- Upper deck of a small quadcopter. A battery is strapped on it. Datum: frame centre, nose toward -y, mm.
- Eight standoffs below, M2, at (±21.25, ±12.75) and (±16, ±47.25).
- The battery may lie over all but the front two screws. Countersunk M2 heads are 4 wide and 1.2 deep.
- An action-camera holder uses the front two screws and two more M2 holes, on a 32 square.
- Two upright plates, 2.8 thick at x = ±11.6, push tabs up into this part from y = -31.4 to -37. They rise in front of it from y = -51.7.
- Between them a camera 20 wide swings back to about y = -47.8 at this height.
- A video unit below, behind the centre, needs cooling air.
- Propellers sweep a 44.45 radius about (±65.5, ±47.25).
- Load: 13 N, spread. Light and cheap, 3,000 a year.

Sunk heads need 1.2 mm of depth, so I take 1.5 mm phenolic laminate, routed and countersunk. The six countersinks are 4.2 mm wide and leave the heads about 0.1 mm proud, which a strapped pack tolerates. The front two holes stay plain for button heads, and with two more at y = -15.25 they make the holder's 32 mm square.

The edge runs in lobes round the standoffs with hollow waists between them, 31 mm wide toward the ends and 37 mm in the middle. The lobes keep 1.65 mm from the propellers, and the waists stop a battery strap from creeping.

At the nose an arch 21 mm wide lets the camera swing back between two prongs. That is 0.5 mm a side for a 20 mm camera, and leaves the prongs 6 mm wide at their ends. An arch of 20.2 mm would give only 0.1 mm a side. The tabs' play in their slots takes 0.05 mm of that, and a routing error of 0.1 mm takes more than the rest, so the camera could rub on a prong. The tabs enter slots 2.9 by 5.8 mm, relieved at the corners because a router leaves them round. A large hatch in front and side windows save mass, and slots at the rear let air reach the video unit. A battery that lies over them shuts them, and then the air comes only through the open sides between the standoffs.

The model, in build123d:

```python
"""Top plate. Carries the battery, which is strapped round its waists and lies over countersunk screws."""

from math import asin, atan2, cos, degrees, radians, sin, sqrt
from build123d import *

TOP_T = 1.5
CLEAR_D = 2.2  # ISO 273, fine
TOP_SINK_D = 4.2
MOTOR = Vector(131 / 2, 94.5 / 2)
STACK_LARGE = 25.5
MID_POST = Vector(21.25, STACK_LARGE / 2)
END_POST = Vector(16, MOTOR.Y)
DIAGONAL = degrees(atan2(MID_POST.Y, MID_POST.X))
QUARTERS = ((1, 1), (-1, 1), (-1, -1), (1, -1))
LOBE_R = 3.4
WAIST_R = 23.3
TOP_WAIST_R = 13
TAIL_R = 50
WINDOW_R = 1
SIDE_WINDOW_RIB = 3  # from the diagonal
TOP_SIDE_WINDOW_X = 13.6
SIDE_WINDOW_R = 31
PRONG_END = Vector(16.5, -51.25)
ARCH_R = 10.5  # 0.5 a side for a camera of 20
HATCH_RIB, HATCH_BAND, HATCH_FRONT = 4, 9.8, -31.3
HATCH_APEX_R, HATCH_FRONT_R = 2, 2.5
HOLDER_SQUARE = 2 * END_POST.X  # of an action camera's holder, with the front screws
VENT_W = 1.7
VENT_L, VENT_PITCH, VENT_Y = 13.6, 2.8, 37.2
PORT_L, PORT_W, PORT_Y = 14, 7.3, 25.4
CHEVRON_ROOT, CHEVRON_TIP, CHEVRON_R = Vector(0.85, 10.3), Vector(5.2, 16.2), 0.6
EYE = Vector(0, 15.1)
CAGE_W = 26
CHEEK_T = 2.8
CHEEK_X = (CAGE_W - CHEEK_T) / 2
SIDE_PLAY, END_PLAY = 0.05, 0.1
SLOT_W = CHEEK_T + 2 * SIDE_PLAY
TAB_FROM, TAB_TO = 31.4, 37
TAB_RELIEF_R, TAB_RELIEF_IN = 0.8, (0.25, 0.7)


def polar(centre, length, angle):
    return Vector(centre) + Vector(length, 0).rotate(Axis.Z, angle)


def heading(a, b):
    return degrees(atan2(b.Y - a.Y, b.X - a.X))


def image(point, sx, sy):
    return Vector(sx * point.X, sy * point.Y)


def four(point):
    return [image(point, *signs) for signs in QUARTERS]


def flank(centre, radius, angle):
    return polar(centre, radius, angle - 90), angle


def tangent(first, second):
    """The flank from one circle to the next."""
    (a, ra), (b, rb) = first, second
    lean = (rb - ra) / (b - a).length
    lean = round(lean) if abs(lean) > 1 - 1e-9 else lean
    return flank(a, ra, heading(a, b) - degrees(asin(lean)))


def blend(first, second, radius):
    """The circle that rounds the corner between two flanks."""
    (a, from_angle), (b, to_angle) = first, second
    a, b = polar(a, radius, from_angle + 90), polar(b, radius, to_angle + 90)
    run = (b - a).length * sin(radians(to_angle - heading(a, b))) / sin(radians(to_angle - from_angle))
    return polar(a, run, from_angle), radius


def bridge(a, b, lobe, radius):
    """The circle that touches two equal lobes: a hollow between them, or a bow round both."""
    rise = sqrt((radius - lobe) ** 2 - (b - a).length ** 2 / 4)
    return polar((a + b) / 2, rise, heading(a, b) + (90 if radius > 0 else -90)), radius


def both_sides(circles):
    """The circles of the side x > 0, then their mirror images."""
    return circles + [(image(c, -1, 1), r) for c, r in reversed(circles) if abs(c.X) > 1e-6]


def outline(circles):
    """The face inside the arcs of these circles and the tangents between them."""
    ways = [tangent(a, b)[1] for a, b in zip(circles, circles[1:] + circles[:1])]
    edges = []
    for k, (centre, radius) in enumerate(circles):
        come, go = ways[k - 1], ways[k]
        end = polar(centre, radius, go - 90)
        if radius:
            turn = (go - come) % 360 if radius > 0 else -((come - go) % 360)
            edges.append(Edge.make_three_point_arc(polar(centre, radius, come - 90), polar(centre, radius, come + turn / 2 - 90), end))
        start = polar(*circles[(k + 1) % len(circles)], go - 90)
        if (start - end).length > 1e-5:
            edges.append(Edge.make_line(end, start))
    return Face(Wire(edges))


def round_corner(sketch, near, radius):
    fillet(sketch.vertices().sort_by_distance(near)[0], radius)


WAIST = bridge(MID_POST, END_POST, LOBE_R, -WAIST_R)[0]


def body_side(mid_waist):
    """Lobes and waists of a long plate on the side x > 0, from the front standoff to the tail."""
    front_post, front_mid = image(END_POST, 1, -1), image(MID_POST, 1, -1)
    return [
        (front_post, LOBE_R), (image(WAIST, 1, -1), -WAIST_R),
        (front_mid, LOBE_R), bridge(front_mid, MID_POST, LOBE_R, -mid_waist),
        (MID_POST, LOBE_R), (WAIST, -WAIST_R),
        (END_POST, LOBE_R), bridge(END_POST, image(END_POST, -1, 1), LOBE_R, -TAIL_R),
    ]


def wedge_window(apex, half_angle, centre, radius):
    """Two windows, left and right: a wedge that opens outward, ended by an arc."""
    with BuildSketch(mode=Mode.PRIVATE) as window:
        Polygon(apex, polar(apex, STACK_LARGE / 2, -half_angle), polar(apex, STACK_LARGE / 2, half_angle), align=None)
        with Locations(centre):
            Circle(radius, mode=Mode.SUBTRACT)
        fillet(window.vertices(), WINDOW_R)
        mirror(about=Plane.YZ)
    return window.sketch


def side_windows(outer_x):
    return wedge_window(Vector(SIDE_WINDOW_RIB / sin(radians(DIAGONAL)), 0), DIAGONAL, (outer_x + SIDE_WINDOW_R, 0), SIDE_WINDOW_R)


def hatch():
    """The large opening between the centre and the nose."""
    apex = Vector(0, -HATCH_RIB / cos(radians(DIAGONAL)))
    shoulder = polar(apex, END_POST.X, -DIAGONAL)
    with BuildSketch(mode=Mode.PRIVATE) as window:
        Polygon(apex, image(shoulder, -1, 1), (-shoulder.X, HATCH_FRONT), (shoulder.X, HATCH_FRONT), shoulder, align=None)
        with Locations(*four(WAIST)[2:]):
            Circle(WAIST_R + HATCH_BAND, mode=Mode.SUBTRACT)
        fillet(window.vertices().group_by(Axis.Y)[0], HATCH_FRONT_R)
        fillet(window.vertices().group_by(Axis.Y)[-2], WINDOW_R)
        round_corner(window, apex, HATCH_APEX_R)
    return window.sketch


def mortises(rear, front):
    """Two slots for the camera plates, relieved at the corners."""
    with BuildSketch(mode=Mode.PRIVATE) as slots:
        with Locations((0, -(rear + front) / 2)), GridLocations(2 * CHEEK_X, 0, 2, 1):
            Rectangle(SLOT_W, front - rear)
            with GridLocations(SLOT_W - 2 * TAB_RELIEF_IN[0], front - rear - 2 * TAB_RELIEF_IN[1], 2, 2):
                Circle(TAB_RELIEF_R)
    return slots.sketch


POSTS = four(MID_POST) + four(END_POST)
TOP_SUNK = POSTS[:6]

arch = Vector(0, -END_POST.Y)
with BuildPart() as plate:
    with BuildSketch():
        add(outline(both_sides([(arch, -ARCH_R), (Vector(ARCH_R, PRONG_END.Y), 0), (PRONG_END, 0), *body_side(TOP_WAIST_R)])))
        add(hatch(), mode=Mode.SUBTRACT)
        add(side_windows(TOP_SIDE_WINDOW_X), mode=Mode.SUBTRACT)
        with Locations((0, VENT_Y)), GridLocations(0, VENT_PITCH, 1, 3):
            SlotOverall(VENT_L, VENT_W, mode=Mode.SUBTRACT)
        with Locations((0, PORT_Y)):
            SlotOverall(PORT_L, PORT_W, mode=Mode.SUBTRACT)
        root, tip = (CHEVRON_ROOT, VENT_W / 2), (CHEVRON_TIP, VENT_W / 2)
        other_root, other_tip = ((image(c, -1, 1), r) for c, r in (root, tip))
        crotch = blend(tangent(tip, root), tangent(other_root, other_tip), -CHEVRON_R)
        add(outline(both_sides([root, tip, crotch])), mode=Mode.SUBTRACT)
        add(mortises(TAB_FROM - END_PLAY, TAB_TO + END_PLAY), mode=Mode.SUBTRACT)
    extrude(amount=TOP_T)
    with Locations(Plane.XY.offset(TOP_T)):
        with Locations(*TOP_SUNK):
            CounterSinkHole(CLEAR_D / 2, TOP_SINK_D / 2, counter_sink_angle=90)
        with Locations((0, HOLDER_SQUARE / 2 - END_POST.Y)), GridLocations(HOLDER_SQUARE, HOLDER_SQUARE, 2, 2):
            Hole(CLEAR_D / 2)
        with Locations(EYE):
            Hole(CLEAR_D / 2)

result = plate.part
```
